Pressing a slider against the humped arm of a car door check is this part's job, twice in each check and so 400,000 times a year. It sits between the end wall of a steel cup and the slider's back, in a room 18.2 by 14.5 mm whose end has 2.8 mm and 4.6 mm inside radii; the gap from wall to slider is 8.85 mm with the door shut, 8.7 mm when the door is held and 7.2 mm on the humps, and the force should be about 280 N when held and 655 N on a hump. The slider's back has a socket 11.4 by 2.4 mm and 5.6 mm deep to hold it by, and it must work in grease from -40 to +85 °C for 50,000 openings.

In a gap this short a solid rubber block gives the force. I take NBR of 80 Shore A, which bears grease, compression moulded. Common grades turn stiff near -30 °C, so it must be a low-acrylonitrile grade made for -40 °C. Such a grade swells more in grease, so its swelling in the grease used and its force at -40 °C are to be tested too.

Its free height of 10.4 mm sets the squeeze: 15% with the door shut, 16% when held and 31% on a hump. The two forces are estimates for this size and hardness, and they and the life are to be tested.

Rubber keeps its volume, so it needs room to spread. The block is 14 by 10.5 mm with 3 mm corners, 139 mm² in area. On a hump that grows to about 139 / 0.69 = 201 mm², and the room has 264 mm². The edge at the wall is rounded to 2.5 mm to nest in the end of the cup.

A plug, 11.6 by 2.6 mm and 3.8 mm long, is 0.2 mm larger than the socket, so block and slider stay together at assembly.

The part in OpenSCAD (millimetres):

```openscad
// Spring block. As moulded, at its free height.

$fn = 96;

WELL_R = 0.6;
SOCKET_L = 11.4;
SOCKET_W = 2.4;
PLUG_H = 3.8;
PLUG_GRIP = 0.2;
BLOCK_L = 14;
BLOCK_W = 10.5;
BLOCK_R = 3;
BLOCK_EDGE = 2.5;
BLOCK_FREE = 10.4;  // 80 Shore A, squeezed 15% with the door shut and 31% on a hump: greased, about 430 N along the arm moves a held door on

eps = 0.01;

// Upright post with its bottom edge rounded
module post(r, h, edge) {
    rotate_extrude()
        polygon(concat(
            [[0, 0]],
            [for (a = [-90 : 360 / $fn : 0])
                [r - edge + edge * cos(a), edge + edge * sin(a)]],
            [[r, h], [0, h]]
        ));
}

module block() {
    hull()
        for (x = [-1, 1], y = [-1, 1])
            translate([x * (BLOCK_L / 2 - BLOCK_R), y * (BLOCK_W / 2 - BLOCK_R), 0])
                post(BLOCK_R, BLOCK_FREE, BLOCK_EDGE);  // nests in the end of the cup
}

module plug() {
    r = (SOCKET_W + PLUG_GRIP) / 2;
    translate([0, 0, BLOCK_FREE + PLUG_H])
        mirror([0, 0, 1])
            hull()
                for (x = [-1, 1])
                    translate([x * ((SOCKET_L + PLUG_GRIP) / 2 - r), 0, 0])
                        post(r, PLUG_H + eps, WELL_R);
}

union() {
    block();
    plug();
}
```
